- Two nested compression springs balance a robot's arm. This part passes their force to a pull rod.
- Datum: the rear face of the rod's head; forward is toward the springs.
- Rod: head 72 mm across and 16 mm thick, then a body of 60 mm running forward. The head pulls the part forward.
- Outer spring: 240 mm outside, 188 mm inside; its end sits 10 mm forward of the datum.
- Inner spring: 174 mm outside, 136 mm inside; its end sits 22 mm forward.
- The springs must stay centred and apart.
- Greatest forces: about 23 kN outer, 12 kN inner, reached with every full stroke of 187 mm.
- It moves in a cast bore of 252 mm without touching. Behind the datum, 5 mm is free.
- Yearly need: 300.

Each spring needs its own seat and something to centre it, so the piston is a stepped disc. It is turned from a sawn disc of C45.

- **Outer seat:** a flange 240 mm across and 10 mm thick. The next step, 186 mm, enters the outer spring with 1 mm all round.
- **Inner seat:** the face of that step, 22 mm forward. A pilot of 134 mm, 14 mm high, centres the inner spring in the same way.
- **Rod:** a recess of 73 × 16 mm takes the rod's head flush with the rear face, so nothing uses up the 5 mm behind. The 60 mm bore locates on the rod. Inside the chamfers, the head bears on about 830 mm²: 35,000 / 830 = 42 MPa.
- **Strength:** the outer spring bends the flange at its root with about 33 MPa.

The flange leaves 6 mm to the cast bore, which therefore needs no machining along the stroke.

The part in CadQuery (millimetres):

```python
"""Balancer piston. Each spring stands on a step of its own, round a pilot.

Forward is +z; the datum, the rear face of the rod's head, lies at z = -204.
"""

import cadquery as cq

BARREL_X = (-225, 290)
LID_NOSE = 337
BUSH_LENGTH = 40
PISTON_REAR = -204
ROD_HEAD = -188
OUTER_SPRING = dict(wire=26, outer=240, coils=8, free=680)
INNER_SPRING = dict(wire=19, outer=174, coils=11.5, free=680)  # wound with opposite hands
SPRING_SEATS = {"Inner spring": (-182, LID_NOSE - BUSH_LENGTH), "Outer spring": (-194, BARREL_X[1])}  # on the piston and in the lid

INNER_SEATS, OUTER_SEATS = SPRING_SEATS.values()

lead = 1
outer, inner = (spring["outer"] - 2 * spring["wire"] - 2 for spring in (OUTER_SPRING, INNER_SPRING))
top = INNER_SEATS[0] + 14

piston = (
    cq.Workplane("XY", origin=(0, 0, PISTON_REAR))
    .circle(OUTER_SPRING["outer"] / 2)
    .extrude(OUTER_SEATS[0] - PISTON_REAR)
    .edges("%CIRCLE")
    .chamfer(lead)
    .faces(">Z")
    .workplane()
    .circle(outer / 2)
    .extrude(INNER_SEATS[0] - OUTER_SEATS[0])
    .faces(">Z")
    .edges()
    .chamfer(lead)
    .faces(">Z")
    .workplane()
    .circle(inner / 2)
    .extrude(top - INNER_SEATS[0])
    .faces(">Z")
    .edges()
    .chamfer(lead)
)

# The bore, with the recess for the rod's head at the rear
piston = piston.faces("<Z").workplane().cboreHole(60, 73, ROD_HEAD - PISTON_REAR)
piston = piston.edges(cq.selectors.RadiusNthSelector(0)).chamfer(lead)
piston = piston.faces("<Z").edges(cq.selectors.RadiusNthSelector(0)).chamfer(lead)

result = piston
```
